This housing joins a tractor's drive wheel to its upright motor and holds the gears between them. It turns with the steering. Datum: steering axis (x = 0), floor (z = 0); the wheel shaft lies along x at z = 115.

- Wheel: bowl open at x = 35, 182 mm wide, narrowing to 179 mm at x = 4.
- Wheel shaft: 62 mm seal from x = 8 to 15, behind the end face x = 7; 68 mm bearing cup against x = 20; cover on the face x = 120, with a 166 mm register and eight M6 on a 181 mm circle.
- Bevel wheel: 158 mm diameter.
- Upright pinion shaft at x = 86.25: 47 mm bearing on z = 204.
- Spur gears, z = 258 to 278: radius 19.5 mm at x = 0, 70 mm at x = 86.25. The motor's end screw reaches z = 248.
- Lid on z = 286.
- Swing radius 172 mm; 15 mm above the floor.
- Wheel load 3,150 N; drive pull up to 2,700 N, along y at the ground; oil-tight.
- 60 a year.

Two gear rooms at right angles, closed but for their joint faces, would waste most of a solid block. At 60 a year a wooden pattern pays, so the case is sand cast in iron round a single core. The pattern parts on the plane through both axes, and the faces are drafted 2° from it. Only the three joint faces, the seats and the holes are machined.

The lower drum reaches into the wheel's bowl, so the tyre stays on the steering axis. Its walls are 8 mm, and it clears the bevel wheel by 2 mm.

The wheel pushes up 86 mm beside the pinion shaft, a moment of 3,150 x 0.086 = 271 N m. It passes through a tower of 66 mm diameter, with ribs to both sides, into the upper room's floor. The tyre's pull on the ground, 237 mm below that floor's underside, adds 2,700 x 0.237 = 640 N m at right angles, which the ribs spread across the floor. Together the two make 695 N m, or 33 MPa of bending in the tower without its ribs; grey iron breaks at 150 MPa or more. That floor is therefore 15 mm thick. A 30 mm sump in it clears the motor's end screw by 3 mm. The upper flange is cut off at 170 mm radius. Eight M8 threads hold the lid; a dowel hole and a smaller hole for a diamond pin locate it.

The model, in build123d:

```python
"""Gear case."""

import math
from functools import cache
from build123d import *

PITCH = {3: 0.5, 4: 0.7, 5: 0.8, 6: 1, 8: 1.25, 10: 1.5, 12: 1.75, 16: 2}  # metric coarse
CORE = {3: 2.5, 4: 3.3, 5: 4.2, 6: 5, 8: 6.8, 10: 8.5, 12: 10.2}  # tap drills
UP = (0, 0, 1)
DOWN = (0, 0, -1)
LEFT = (-1, 0, 0)
RIGHT = (1, 0, 0)
AFT = (0, 1, 0)
SIDES = (-1, 1)
LOW = (Align.CENTER, Align.CENTER, Align.MIN)


def sin(degrees):
    return math.sin(math.radians(degrees))


def cos(degrees):
    return math.cos(math.radians(degrees))


def tan(degrees):
    return math.tan(math.radians(degrees))


def polar(radius, angles, x=0):
    return [(x + radius * cos(a), radius * sin(a)) for a in angles]


def both(*angles):
    return [s * a for a in angles for s in SIDES]


def level(spots, z):
    return [(x, y, z) for x, y in spots]


WHEEL_D = 230
AXLE_Z = WHEEL_D / 2
SPUR_M = 1.5
SPUR_TEETH = (23, 92)
SPUR_X = SPUR_M * sum(SPUR_TEETH) / 2
SEAL_X = 7
CUP_X = 20
CONE_X = 111
COVER_X = 120
SEAL_D = 62
CUP_D = 68
REGISTER_D = 166
COVER_D = 196
COVER_PCD = 181
GRIP = 0.03
SLIDE = 0.02
CHAMBER_R, CASE_WALL, TOWER_R, THROAT_D = 81, 8, 33, 41
SEAT_Z, PAN_Z, CASE_Z, CASE_FLANGE = 204, 252, 286, 13  # pinion bearing's shoulder, floor and top of the spur chamber
PAN_FLOOR, SUMP_D, SUMP_Z = 15, 30, 245  # the floor carries the wheel's moment from the tower to the flange; it is sunk under the motor's end screw
PINION_SEAT = 47 + SLIDE
PAN_R, RIM_W, SWING_R = (24, 73.5), 25, 170  # spur chamber round motor pinion and spur wheel; its flange, cut back to stay inside the swing radius of 172
CASE_SCREWS = polar(PAN_R[1] + 16, both(52, 87, 122), SPUR_X) + polar(PAN_R[0] + 16, both(140))
CASE_DOWELS = polar(PAN_R[1] + 16, both(70), SPUR_X)
COVER_SCREWS = polar(COVER_PCD / 2, both(22.5, 67.5, 112.5, 157.5))
DOWEL_SEAT = 7.98
DIAMOND_SEAT = 5.99


def toward(point, way):
    """A place whose z axis points that way."""
    return Location(Plane(tuple(point), z_dir=tuple(way)))


def outline(*corners):
    """The face within corners (x, y) or (x, y, radius)."""
    points, ends, edges = [Vector(c[0], c[1]) for c in corners], [], []
    for k, (corner, p) in enumerate(zip(corners, points)):
        radius = corner[2] if len(corner) > 2 else 0
        a, b = (points[k - 1] - p).normalized(), (points[(k + 1) % len(points)] - p).normalized()
        half = a.get_angle(b) / 2
        reach = radius / tan(half)
        ends.append((p + a * reach, p + (a + b).normalized() * (radius / sin(half) - radius) if radius else None, p + b * reach))
    for (start, middle, end), following in zip(ends, ends[1:] + ends[:1]):
        if middle is not None:
            edges.append(Edge.make_three_point_arc(start, middle, end))
        if (following[0] - end).length > 1e-6:
            edges.append(Edge.make_line(end, following[0]))
    return Face(Wire(edges))


def half_section(profile):
    """Radius and height of a turned outline that is given as (diameter, z) or (diameter, z, chamfer)."""
    points, out = [Vector(c[0] / 2, c[1]) for c in profile], []
    for k, (corner, p) in enumerate(zip(profile, points)):
        near = (points[k - 1], points[(k + 1) % len(points)])
        out += [p + (q - p).normalized() * corner[2] for q in near] if len(corner) > 2 else [p]
    return [(p.X, p.Y) for p in out]


def turn(profile, plane=Plane.XY, mode=Mode.ADD):
    """Revolves a turned outline about the plane's z axis."""
    revolve(plane * (Plane.XZ * outline(*half_section(profile))), Axis(plane.origin, plane.z_dir), mode=mode)


def holes(d, spots, way, depth):
    with Locations(*[toward(spot, way) for spot in spots]):
        Cylinder(d / 2, depth, align=LOW, mode=Mode.SUBTRACT)


def drilled(d, spots, way, depth):
    """Blind holes that end in the drill's point."""
    holes(d, spots, way, depth)
    with Locations(*[toward(Vector(spot) + Vector(way) * depth, way) for spot in spots]):
        Cone(d / 2, 0, d / 2 / tan(59), align=LOW, mode=Mode.SUBTRACT)


def tapped(d, spots, way, depth):
    """Blind threads, drilled two pitches deeper."""
    drilled(CORE[d], spots, way, depth + 2 * PITCH[d])
    holes(d, spots, way, depth)


def capsule(first, second, apart):
    """The face round two circles of these radii, the second one further along x."""
    angle = 90 + math.degrees(math.asin((second - first) / apart))
    a, b, c, d = polar(first, (angle, -angle)) + polar(second, (-angle, angle), apart)
    return Face(Wire([Edge.make_three_point_arc(a, (-first, 0), b), Edge.make_line(b, c), Edge.make_three_point_arc(c, (apart + second, 0), d), Edge.make_line(d, a)]))


AXLE = Plane((0, 0, AXLE_Z), UP, RIGHT)  # z runs along the wheel shaft
PINION_AXIS = Plane((SPUR_X, 0, 0))
DRUM_R, FLANGE_R = CHAMBER_R + CASE_WALL, COVER_D / 2


def drafted(z, reach=120):
    """Section across the parting of what lies between two heights, both faces drafted 2 degrees."""
    rise = reach * tan(2)
    return outline((0, z[0]), (reach, z[0] + rise), (reach, z[1] - rise), (0, z[1]), (-reach, z[1] - rise), (-reach, z[0] + rise))


def pan(grow, z):
    """The spur chamber's plan, made wider by grow, between two drafted faces."""
    with BuildPart() as part:
        with BuildSketch(Plane.XY.offset(z[0])):
            add(capsule(PAN_R[0] + grow, PAN_R[1] + grow, SPUR_X))
            Circle(SWING_R, mode=Mode.INTERSECT)
        extrude(amount=z[1] - z[0])
        with BuildSketch(Plane.YZ):
            add(drafted(z))
        extrude(amount=250, both=True, mode=Mode.INTERSECT)
    return part.part


def between_ends(x):
    """Keeps what lies between two drafted ends on the wheel shaft."""
    extrude(Plane((0, 0, AXLE_Z), AFT, DOWN) * drafted(x), 120, both=True, mode=Mode.INTERSECT)


def inside_corners(part):
    faces = {}
    for face in part.faces():
        for edge in face.edges():
            faces.setdefault(edge, []).append(face.normal_at(edge @ 0.5))
    return [edge for edge, (a, *b) in faces.items() if b and a.dot(b[0]) < 0.9 and part.is_inside(edge @ 0.5 + (a - b[0]).normalized() * 0.3)]


def case_outside(stock):
    """The casting without its core, with that much stock on the three joint faces."""
    with BuildPart() as case:
        turn([(0, -2), (74, -2), (86, 25), (2 * DRUM_R, 46), (2 * DRUM_R, 99), (2 * FLANGE_R, 103), (2 * FLANGE_R, COVER_X + 10), (0, COVER_X + 10)], AXLE)
        between_ends((SEAL_X - stock - 1.5, COVER_X + stock + 3.5))
        with Locations((SPUR_X, 0, AXLE_Z)):
            Cylinder(TOWER_R, PAN_Z - AXLE_Z, align=LOW)
        with BuildSketch(Plane.XY.offset(AXLE_Z)):  # ribs from the drum up to the spur chamber
            add(outline((SPUR_X - 7, 0), (SPUR_X - 4, -74, 3), (SPUR_X + 4, -74, 3), (SPUR_X + 7, 0), (SPUR_X + 4, 74, 3), (SPUR_X - 4, 74, 3)))
        extrude(amount=PAN_Z - AXLE_Z)
        add(pan(CASE_WALL, (PAN_Z - PAN_FLOOR, CASE_Z)))
        add(pan(RIM_W, (CASE_Z - CASE_FLANGE - 2, CASE_Z + stock + 3.5)))
        fillet(inside_corners(case.part), 3)
    return case.part


def case_core(prints):
    """The cored room; its prints stand out by that much."""
    with BuildPart() as core:
        turn([(0, -prints), (SEAL_D - 6, -prints), (SEAL_D - 6, CUP_X + 16), (72, CUP_X + 18), (2 * CHAMBER_R, 53), (2 * CHAMBER_R, COVER_X + 2 * prints), (0, COVER_X + 2 * prints)], AXLE)
        between_ends((SEAL_X - prints, COVER_X + prints))
        with Locations((SPUR_X, 0, AXLE_Z)):
            Cylinder(THROAT_D / 2, CASE_Z - AXLE_Z, align=LOW)
        fillet(core.edges().filter_by(GeomType.CIRCLE).filter_by(lambda e: abs(e.center().X - 53) < 0.01), 6)
        chamber = pan(0, (PAN_Z, CASE_Z + prints))
        add(chamber.fillet(2.5, chamber.edges().filter_by(lambda e: e.bounding_box().max.Z < PAN_Z + 5 and abs(e.bounding_box().size.Y) > 1)))
        turn([(0, SUMP_Z), (SUMP_D, SUMP_Z, 2), (SUMP_D, CASE_Z), (0, CASE_Z)])
    return core.part


@cache
def make_gear_case():
    with BuildPart() as case:
        add(case_outside(0))
        with BuildSketch(Plane.XZ):  # the three joint faces are milled
            add(outline((SEAL_X, 0), (COVER_X, 0), (COVER_X, PAN_Z - 20), (200, PAN_Z - 20), (200, CASE_Z), (-60, CASE_Z), (-60, PAN_Z - 20), (SEAL_X, PAN_Z - 20)))
        extrude(amount=120, both=True, mode=Mode.INTERSECT)
        add(case_core(10), mode=Mode.SUBTRACT)
        turn([(0, 0), (SEAL_D, 0), (SEAL_D, CUP_X), (0, CUP_X)], AXLE, Mode.SUBTRACT)
        turn([(0, CUP_X), (CUP_D - GRIP, CUP_X), (CUP_D - GRIP, CUP_X + 16), (CUP_D + 4, CUP_X + 18), (0, CUP_X + 18)], AXLE, Mode.SUBTRACT)
        turn([(0, CONE_X - 1), (REGISTER_D, CONE_X - 1), (REGISTER_D, COVER_X - 1), (REGISTER_D + 2, COVER_X), (0, COVER_X)], AXLE, Mode.SUBTRACT)
        turn([(0, SEAT_Z), (PINION_SEAT, SEAT_Z), (PINION_SEAT, PAN_Z - 1), (PINION_SEAT + 6, PAN_Z + 2), (0, PAN_Z + 2)], PINION_AXIS, Mode.SUBTRACT)
        tapped(6, [AXLE.from_local_coords((x, y, COVER_X)) for x, y in COVER_SCREWS], LEFT, 12)
        holes(8, level(CASE_SCREWS, CASE_Z), DOWN, CASE_FLANGE + 3)
        holes(DOWEL_SEAT, level(CASE_DOWELS[:1], CASE_Z), DOWN, CASE_FLANGE + 3)
        holes(DIAMOND_SEAT, level(CASE_DOWELS[1:], CASE_Z), DOWN, CASE_FLANGE + 3)
    return case.part


result = make_gear_case()
```
